Design the bracket that holds the drive of a robot's powered door: an upright crank shaft and its gear motor.

Datum: the shaft's axis, and the underside of the lower crank.
- The cranks occupy heights 0 to 6 and 255 to 261 mm.
- The shaft runs in two flanged polymer bushes, 14 mm outside, as far apart as possible.
- Below the upper crank, a slip hub with the door gear needs 24 mm of height.
- The motor is 28 mm across and 95 long, with a 12 mm boss and two M3 threads 22 mm apart. Its pinion runs 28 mm from the shaft.
- An M5 × 0.5 switch looks down on the lower crank's flag, 16 mm from the axis: 9.4 mm outboard of it and 12.9 mm behind.
- Support: an upright 20 mm wide, its front face 54 mm behind the shaft, with a 6 mm slot down its middle. M4 screws come through it at 27.3 and 209 mm.
- The compartment's wall is 20 mm inboard.
- Greatest torque 2.7 N m; the door weighs about 1.5 kg.
- 2,000 a year.

Both bushes and the motor belong in one piece, because the gears need their 28 mm and the shaft needs its two seats in line. A C of 3 mm mild steel does it: a web against the upright and two flanges reaching forwards. It is laser cut, bent and zinc plated.

Bending can't hold the seats in line, so the 14 mm bores are reamed after it. The dowel holes are reamed in the same jig; two 6 mm dowels in the upright's slot then set the shaft upright.

The lower flange starts at 7.3 mm, just over the crank, and the upper one ends at 229 mm, which leaves the slip hub its room. The motor hangs under the upper flange, beside the shaft's bush. The tooth force, 2.7 N m / 16 mm = 170 N, therefore closes within that flange. The web passes only the crank's own 2.7 N m on to the upright, which twists its 34 × 3 mm section with 3 × 2700 / (34 × 3²) = 26 MPa, little for mild steel. The web takes M4 clinch nuts, and a slot near its edge holds a cable tie.

CAD program (CadQuery, mm):

```python
"""Lower drive bracket. The shaft's axis stands at x = 164, y = -130; z = 0 is the underside of the lower crank, and -y is forwards."""

import math
import cadquery as cq

PLATE_T = 3
UPRIGHT = 20
UPRIGHT_X = 164
UPRIGHT_FRONT = -66


def polar(r, angle):
    """A place r from the axis, at an angle from straight ahead."""
    return r * math.sin(math.radians(angle)), -r * math.cos(math.radians(angle))


CLINCH_HOLE = {3: 4.2, 4: 5.4}
LOWER = (389, 650)
CRANK_AT = (164, -130)
DOOR_SWING = 90
LINK_T = 6
SHAFT_BUSH = (12, 14, 20, 9)
MODULE = 1
GEAR_TEETH = 32
PINION_TEETH = 24
MOTOR_AT = (CRANK_AT[0], CRANK_AT[1] + MODULE * (GEAR_TEETH + PINION_TEETH) / 2)
MOTOR_SCREWS = [(MOTOR_AT[0] + x, MOTOR_AT[1]) for x in (-11, 11)]
BRACKET_LOW, BRACKET_HIGH, BRACKET_TIE, BRACKET_X = LINK_T + 1.3, 32, 80, (148, 182)  # the flanges, in from the cranks' outer faces; the tie's height; the sides' x
FLAG_R = 16
FLAG_ANGLE = 45
OPEN_SWITCH = tuple(c + p for c, p in zip(CRANK_AT, polar(FLAG_R, FLAG_ANGLE + DOOR_SWING + 9)))


def holes(places, d, depth=10, z=0):
    """Pins of one size, upward from z, to cut holes with."""
    return cq.Workplane("XY", origin=(0, 0, z)).pushPoints(places).circle(d / 2).extrude(depth)


def bracket_screw_z(bay):
    return bay[0] + BRACKET_LOW + 20, bay[1] - BRACKET_HIGH - 20


def bracket_dowels(bay):
    return [(UPRIGHT_X, z + way * 14) for z, way in zip(bracket_screw_z(bay), (1, -1))]


def height(bay):
    return bay[1] - bay[0]


bay = LOWER

t, low, high, back, front = PLATE_T, BRACKET_LOW, height(bay) - BRACKET_HIGH, UPRIGHT_FRONT - UPRIGHT / 2, CRANK_AT[1] - 18

bracket = (
    cq.Workplane("YZ", origin=(BRACKET_X[0], 0, 0))
    .polyline([
        (front, low), (back, low), (back, high), (front, high),
        (front, high - t), (back - t, high - t), (back - t, low + t), (front, low + t),
    ])
    .close()
    .extrude(BRACKET_X[1] - BRACKET_X[0])
)
bracket = bracket.edges("|X and >>Y[-2]").fillet(t)  # inside the bends
bracket = bracket.edges("|X and >Y").fillet(2 * t)  # outside the bends
bracket = bracket.edges("|Z and <Y").fillet(5)

bracket = (
    bracket
    .cut(holes([CRANK_AT], SHAFT_BUSH[1], high))  # H7 for the bushes
    .cut(holes([OPEN_SWITCH], 5, t, low))  # M5 x 0.5
    .cut(holes([MOTOR_AT], 12.2, t, high - t))
    .cut(holes(MOTOR_SCREWS, 3.4, t, high - t))
)

rear = cq.Workplane("XZ", origin=(0, back, 0))
screws = rear.pushPoints([(UPRIGHT_X, z - bay[0]) for z in bracket_screw_z(bay)]).circle(CLINCH_HOLE[4] / 2).extrude(t)
dowels = rear.pushPoints([(x, z - bay[0]) for x, z in bracket_dowels(bay)]).circle(6 / 2).extrude(t)
tie = (
    cq.Workplane("XY")
    .box(3, t, 7)
    .edges("|Y")
    .fillet(1)
    .translate((BRACKET_X[1] - 5, back - t / 2, BRACKET_TIE))
)

bracket = (
    bracket
    .cut(screws)
    .cut(dowels)  # H7, in one jig with the bushes' seats
    .cut(tie)
)

result = bracket
```
